An encoder with its own bearings sits on the tail of a motor shaft. Its case must not turn, yet it has to follow the tail as that wanders sideways by up to 0.05 mm and shifts a little endways. Design the link between case and motor.

Centre everything on the shaft's axis. The motor offers two M3 threads on a 61 mm circle, at 0° and 180°. The encoder's case has two feet, 6 across and tapped M3, on a 40 mm circle at 90° and 270°; they lie in the same plane as the motor's lugs, apart from this part's thickness. The encoder's 14 mm hub turns in the middle. A cover limits the room to 68 across, and its posts, 9.5 wide, stand on the 61 circle at 45°.

Sideways force on the encoder: at most 15 N. The fitter needs at least ±3° to trim the case's angle. 20,000 a year.

It must give in two directions and endways but hold against turning. A flat cross coupling does this in one sheet, stamped in a single stroke from 0.3 mm stainless spring steel 301.

Two ears go to the motor and two feet pads to the encoder. Each hangs on a pair of beams 1 wide and 10 long. The ears' beams bend when the encoder moves along one axis, the pads' beams when it moves along the other. Turning pulls the beams lengthwise, where they are stiff. Endways, the thin sheet simply flexes.

Four beams work in each direction: 4 × 12 × 193,000 × 0.025 / 10³ = 232 N/mm at most. At 0.05 mm that is under 12 N.

The ears have slots 7.4 long for the M3 screws, which gives 2 mm either way. The cover's posts stop the middle plate a little sooner, at about ±3.4°. The bore of 18 clears the hub. The ears reach 67.4 across, and the middle plate is 51 x 31, so the corners stay free for the cover's posts.

The part in CadQuery (millimetres):

```python
"""Spring mount."""

import math
import cadquery as cq

FRAME = 110
CLEAR = {2.2: 2.4, 2.5: 2.9, 3: 3.4, 4: 4.5, 5: 5.5}  # clearance holes
COVER_SCREW_CIRCLE = 61
SPRING_THICK = 0.3
SPRING_PLATE, SPRING_BORE, SPRING_STUB, SPRING_ROUND = (51, 31), 18, 3, 0.4
SPRING_BEAM, SPRING_BEAM_LONG, SPRING_CUT = 1, 10, 1.5
SPRING_EAR_D, SPRING_EAR_WIDE, SPRING_NECK, SPRING_SLOT = 67.4, 11, 4, 7.4
FOOT_CIRCLE = 40
FOOT_D = 6


def polar(radius, angle):
    return radius * math.cos(math.radians(angle)), radius * math.sin(math.radians(angle))


def circle_of(diameter, count, start=0):
    return [polar(diameter / 2, start + 360 * k / count) for k in range(count)]


SPRING_SCREWS = circle_of(COVER_SCREW_CIRCLE, 2)
FEET = circle_of(FOOT_CIRCLE, 2, 90)


def sheet(wide, high):
    return cq.Workplane("XY").rect(wide, high).extrude(SPRING_THICK)


def spring_shape():
    """A flat cross coupling. Each ear and each of the encoder's feet hangs on a pair of thin beams that bend across and are stiff along:
    the encoder follows the shaft's tail sideways at about 0.2 kN/mm, and endways, but doesn't turn."""
    (wide, high), foot = SPRING_PLATE, FOOT_CIRCLE / 2
    window, cut = FOOT_D + 2 * SPRING_BEAM_LONG, SPRING_NECK + 2 * SPRING_BEAM_LONG
    window_high = foot - (high + SPRING_BEAM) / 2
    return (
        sheet(FRAME, SPRING_EAR_WIDE)
        .intersect(cq.Workplane("XY").circle(SPRING_EAR_D / 2).extrude(SPRING_THICK))
        .cut(sheet(wide + 2 * SPRING_CUT, SPRING_EAR_WIDE))
        .union(sheet(wide + 2 * SPRING_CUT, SPRING_NECK))
        .union(sheet(wide, high))
        .union(sheet(window + 2 * SPRING_STUB, FOOT_CIRCLE + SPRING_BEAM))
        .pushPoints(circle_of(high + window_high, 2, 90))
        .rect(window, window_high)
        .cutThruAll()
        .pushPoints(FEET)
        .circle(FOOT_D / 2)
        .extrude(SPRING_THICK)
        .edges("|Z")
        .filter(lambda e: abs(e.Center().y) > 0.1)
        .fillet(SPRING_ROUND)
        .pushPoints(circle_of(wide - 2 * SPRING_BEAM - SPRING_CUT, 2))
        .slot2D(cut, SPRING_CUT, 90)
        .cutThruAll()
    )


spring = (
    spring_shape()
    .pushPoints([(0, 0)])
    .circle(SPRING_BORE / 2)
    .cutThruAll()
    .pushPoints(FEET)
    .circle(CLEAR[3] / 2)
    .cutThruAll()
    .pushPoints(SPRING_SCREWS)  # slots, to trim the commutation angle
    .slot2D(SPRING_SLOT, CLEAR[3], 90)
    .cutThruAll()
)

result = spring
```
